A suspension arm joins a tug's steered drive unit to its hinge. x from the swivel axis towards the hinge, z from the floor.

- Swivel housing: 86 across, six M6 on a 102 circle, flange top at z = 147.
- Hinge shaft at x = 245, z = 51.7. Its flat faces away from the swivel at x = 254, with M8 threads at y = 0 and ±40, a round 5 mm dowel at y = −58 and a 5 mm diamond pin at y = 58.
- Springs on seats with 12 mm spigots at x = 83, y = ±58; a bump stop between them.
- An M12 lifting screw crosses at y = 50, z = 122. Its nut pulls the arm away from the swivel. The screw is fitted first, its tip at x = 223; the arm is raised past it from below, 12 short of its place, then pushed home.
- Steering stop pegs (16 mm, on 12 mm spigots) at ±67.2° and M8 × 1 switches at ±80°, on a 72 radius. A like peg on the drive unit, at 180° when it runs straight, meets them at 100° of steering.
- Angle sensor at x = −70, geared to the swivel by a 54 mm pinion: 20 mm pilot, M4 at y = ±32.
- Lifted: 320 N hang at the swivel, and each spring pushes down with 330 N.
- 200 a year.

The hinge lies almost 100 below the housing's flange. One 10 mm S235 plate, laser-cut and bent down at its tail, spans that without a weld. Holes that need a fit are reamed after bending.

The plate is 176 wide at housing and springs, and 136 at the tail. The leg lies on the shaft's flat, held by three M8 screws. The dowel holes are 5.05, so the round dowel places the arm, the diamond pin keeps it square, and the screws only clamp.

A slot 16 wide lets the lifting screw through. It runs up through the bend, so the arm can be raised past the screw; the swing alone would need only about 1 mm. This is the weakest section: 320 N × 259 mm + 660 N × 176 mm = 199 N m on 120 × 10 mm gives about 100 MPa, before some twist from the screw's offset.

Pegs, switches and sensor all sit in this same plate as the housing, so their distances from the swivel axis are set in one piece.

The model, in CadQuery:

```python
"""Swing arm. About the swivel axis, with z = 0 on the plate's underside, 147 above the floor; its tail is bent down into a leg that reaches the hinge shaft."""

import math
import cadquery as cq

CLEAR = {3: 3.4, 4: 4.5, 5: 5.5, 6: 6.6, 8: 9, 10: 11, 12: 13.5}
SKIRT_Z = 15
DRIVE_X = 375
CASTOR_H = 100
PAN_T = 2
PAN_Z = SKIRT_Z
CHEEK_Z = (PAN_Z + PAN_T, 106)
BOGIE_T = 8
BOGIE_Z = CHEEK_Z[1] + BOGIE_T
LUG = (54, 23)
HOUSING_Z, HOUSING_D, HOUSING_FLANGE, HOUSING_PCD = BOGIE_Z + LUG[1] + 2, 86, (116, 8), 102
DISC_TEETH = 88
SENSOR_TEETH = 52
SENSOR_X, SENSOR_PILOT, SENSOR_EARS = -(DISC_TEETH + SENSOR_TEETH) / 2, (20, 3), (-32, 32)  # the ears lie outside the pinion
SWIVEL_STOP = 100
PEG_R, PEG, PEG_SPIGOT = 72, (16, 22), 12
PEG_ANGLE = 180 - SWIVEL_STOP - 2 * math.degrees(math.asin(PEG[0] / 2 / PEG_R))
LIMIT_ANGLE = 180 - SWIVEL_STOP  # the switch sees the drive unit's peg from 95 degrees of steering up to the hard stop
PIVOT_X = 620
PILLOW_H = 33.3
PAD_T = 15
PAD_Z = CASTOR_H - PAD_T
PIVOT_Z = PAD_Z - PILLOW_H
DOWEL_SLIP = 5.05
SHAFT_DOWELS = (-58, 58)
SHAFT_FLAT = 9
SHAFT_SCREWS = (-40, 0, 40)
ARM_Z, ARM_T, ARM_Y, TAIL_Y, ARM_BEND = HOUSING_Z + HOUSING_FLANGE[1], 10, 88, 68, 12
ARM_TOP, LEG_X, LEG_Z = ARM_Z + ARM_T, PIVOT_X + SHAFT_FLAT, PIVOT_Z - 16
SPRING_X = 458
SPRING_Y = 58
SEAT_SPIGOT = PEG_SPIGOT
JACK_Y = 50
JACK_Z = 122
JACK_SLOT = (16, 3)  # its width, and its end's centre below the screw; it runs up through the arm's bend


def polar(radius, *angles):
    return [(radius * math.cos(math.radians(a)), radius * math.sin(math.radians(a))) for a in angles]


HOUSING_SCREWS = polar(HOUSING_PCD / 2, *range(30, 360, 60))
ARM_PEGS, ARM_LIMITS = polar(PEG_R, -PEG_ANGLE, PEG_ANGLE), polar(PEG_R, -LIMIT_ANGLE, LIMIT_ANGLE)

leg, spring = LEG_X - DRIVE_X, SPRING_X - DRIVE_X
half = [(SENSOR_X - 22, 34), (-36, ARM_Y), (spring + 26, ARM_Y), (leg - 90, TAIL_Y), (leg + 2 * ARM_T, TAIL_Y)]
width, low, ahead = JACK_SLOT[0], JACK_Z - JACK_SLOT[1], leg - ARM_BEND - 4


def on_leg(z):
    """A workplane on the leg's front face, at this height above the floor."""
    return cq.Workplane(cq.Plane(origin=(leg, 0, z - ARM_Z), xDir=(0, 1, 0), normal=(-1, 0, 0)))


outline = (
    cq.Workplane("XY", origin=(0, 0, -ARM_Z))
    .polyline(half + [(x, -y) for x, y in reversed(half)])
    .close()
    .extrude(2 * ARM_Z)
    .edges("|Z")
    .edges(cq.selectors.BoxSelector((-40, -ARM_Y - 1, -ARM_Z), (leg - 80, ARM_Y + 1, ARM_Z)))
    .fillet(30)
    .edges("|Z and <X")
    .fillet(14)
)

# the bent sheet
arm = (
    cq.Workplane("XZ")
    .moveTo(SENSOR_X - 30, 0)
    .lineTo(leg - ARM_BEND, 0)
    .tangentArcPoint((leg, -ARM_BEND), relative=False)
    .lineTo(leg, LEG_Z - ARM_Z)
    .lineTo(leg + ARM_T, LEG_Z - ARM_Z)
    .lineTo(leg + ARM_T, -ARM_BEND)
    .tangentArcPoint((leg - ARM_BEND, ARM_T), relative=False)
    .lineTo(SENSOR_X - 30, ARM_T)
    .close()
    .extrude(ARM_Y + 1, both=True)
    .intersect(outline)
)

# holes in the plate
top = cq.Workplane("XY", origin=(0, 0, ARM_T))
arm = arm.copyWorkplane(top).pushPoints([(0, 0)]).hole(HOUSING_D + 0.3)
arm = arm.copyWorkplane(top).pushPoints([((leg + spring) / 2 - 10, 0)]).hole(60)
arm = arm.copyWorkplane(top).pushPoints(HOUSING_SCREWS).hole(CLEAR[6])
arm = arm.copyWorkplane(top).pushPoints([(spring, y) for y in (-SPRING_Y, 0, SPRING_Y)]).hole(SEAT_SPIGOT)
arm = arm.copyWorkplane(top).pushPoints(ARM_PEGS).hole(PEG_SPIGOT)
arm = arm.copyWorkplane(top).pushPoints(ARM_LIMITS).hole(8)  # M8 x 1
arm = (
    arm.copyWorkplane(top)
    .pushPoints([(SENSOR_X, 0)])
    .cskHole(SENSOR_PILOT[0], SENSOR_PILOT[0] + 1, 90)  # H7; it sets the sensor's mesh
)
arm = arm.copyWorkplane(top).pushPoints([(SENSOR_X, y) for y in SENSOR_EARS]).hole(4)

# holes in the leg
arm = arm.copyWorkplane(on_leg(PIVOT_Z)).pushPoints([(y, 0) for y in SHAFT_SCREWS]).hole(CLEAR[8])
arm = (
    arm.copyWorkplane(on_leg(PIVOT_Z))
    .pushPoints([(y, 0) for y in SHAFT_DOWELS])
    .cskHole(DOWEL_SLIP, DOWEL_SLIP + 1, 90)
)

# the jack's slot
arm = arm.copyWorkplane(on_leg(low)).pushPoints([(JACK_Y, 0)]).hole(width)
arm = arm.copyWorkplane(top).pushPoints([(ahead, JACK_Y)]).hole(width)
arm = arm.cut(
    cq.Workplane("XY", origin=(ahead, JACK_Y, low - ARM_Z))
    .box(4 * ARM_T, width, ARM_TOP - low, centered=(False, True, False))
)

result = arm
```
